Behind a rack power shelf, a row of 48 V studs with battery current behind them must be shielded from dropped tools and stray hands, yet stay visible.

Sizes in mm from the middle of the shelf's rear lower edge: x rearwards, y left seen from the front, z up.

- Studs end at x −0.66, in columns at y −119, −103, −91, −79, −67 and −55.
- Cables leave rearwards above z 31; unused places stay closed.
- An insulating housing carries the part: end faces y −139 and −46.5, each with a barb 0.8 high at x −10.6 to −6.7, z 7 to 13. Its fin at y −111 ends at x 0.3.
- Sheet metal beside it ends at y −143 and −44; height available z 0 to 43.4. Above the studs the deck is cut away, and its liner ends at x −12.5.
- It comes off by hand, without tools.
- Flame-retardant; 2,000 a year, with little money for tooling.

Clear polycarbonate V0 lets the installer see the studs. With little money for tooling a mould is out, so the guard is cut by laser from 1.5 mm sheet, which browns its edges a little, and bent hot, with an inside radius equal to the thickness.

The pane stands against the fin, 1 mm behind the stud ends, and covers z 0.8 to 40. Two sides fold forward along the housing with 0.1 mm of play. Each has a 4.6 × 7 mm window that snaps over a barb. The sides stop at z 29, below the cable openings.

Above that, six T-shaped cuts, 2.2 mm wide, mark tabs that break out for cables. Webs of 1.5 mm between the cuts keep the pane whole until then. Each tab but the last lies between two neighbouring stems, centred within 1 mm of its studs. The stems lie between the stud columns, which mostly step by 12 mm. Cuts in even steps of 13 mm would leave the last tab, at y −55, only 7.5 mm wide: its cable would need the next tab out too, and the place at y −67 would stand open. Here the last tab is 11 mm wide, and every place takes a cable of 9.5 mm through its own tab.

The guard itself is open at the top. Between the deck's liner and the pane a slot 12.8 mm wide lies over the studs, and a tool dropped into it can short the battery. A roof on the pane would lock the guard onto its cables. Instead, the designer of the deck's liner is asked to make it of clear polycarbonate V0, 1.5 mm thick, before the shelf is built, and to run it on over the studs to x 0, glued under the deck on three sides of the cut-away. Its underside is then at z 40.7, 0.7 mm above the pane, which leaves the cables 9.7 mm above z 31. The openings stay free at the top, so the guard still comes off by hand with the cables bolted on.

The part in OpenSCAD (millimetres):

```openscad
// Terminal guard.

$fn = 96;
eps = 0.01;

HOUSING_Y = [-139, -46.5];
PARTING = 10;
BARB_X = -10;
GUARD_T = 1.5;
GUARD_X = 0.3;
GUARD_Z = [0.8, 29, 40];
GUARD_BREAKS = [-135.5, -119, -103, -91, -79, -70, -50];  // the cuts meet near the studs, so that each cable has its own tab
GUARD_SLOT = 2.2;

low = GUARD_Z[0];
shoulder = GUARD_Z[1];
top = GUARD_Z[2];
outer = 2 * GUARD_T;
face = GUARD_X + GUARD_T;
y0 = HOUSING_Y[0] - 0.1 - GUARD_T;
y1 = HOUSING_Y[1] + 0.1 + GUARD_T;

module slot(length, d) {
    hull()
        for (side = [-1, 1])
            translate([side * (length - d) / 2, 0]) circle(d = d);
}

// rectangle in plan with both corners at its +x end rounded
module bend(xa, xb, ya, yb, r) {
    hull() {
        translate([xa, ya]) square([1, yb - ya]);
        for (y = [ya + r, yb - r])
            translate([xb - r, y]) circle(r);
    }
}

// side view of the pane, y across and z up
module pane() {
    difference() {
        hull() {
            translate([y0 + outer, low - eps]) square([y1 - y0 - 2 * outer, 1]);
            for (y = [y0 + outer + 3, y1 - outer - 3])
                translate([y, top - 3]) circle(3);
        }
        for (i = [0 : len(GUARD_BREAKS) - 2]) {  // tabs that break out for the cables
            a = GUARD_BREAKS[i];
            b = GUARD_BREAKS[i + 1];
            translate([(a + b) / 2, shoulder]) {
                translate([0, 2]) slot(b - a - GUARD_T, GUARD_SLOT);
                translate([0, 5]) rotate(90) slot(7, GUARD_SLOT);
            }
        }
    }
}

// the bent sheet: both ends and the rounds into the pane
module sheet() {
    translate([0, 0, low])
        linear_extrude(top - low + eps)
            difference() {
                bend(BARB_X - 4, face, y0, y1, outer);
                bend(BARB_X - 4 - eps, GUARD_X, y0 + GUARD_T, y1 - GUARD_T, GUARD_T);
            }
}

difference() {
    intersection() {
        sheet();
        // the ends stop at the shoulder, the pane goes on to the top
        translate([BARB_X - 5, 0, 0])
            rotate([90, 0, 90])
                linear_extrude(face - BARB_X + 6)
                    union() {
                        translate([y0 - 1, low - eps])
                            square([y1 - y0 + 2, shoulder - low + eps]);
                        pane();
                    }
    }
    // snap window
    translate([BARB_X - 0.6, y0 - 1, PARTING - 3.5])
        cube([4.6, y1 - y0 + 2, 7]);
}
```
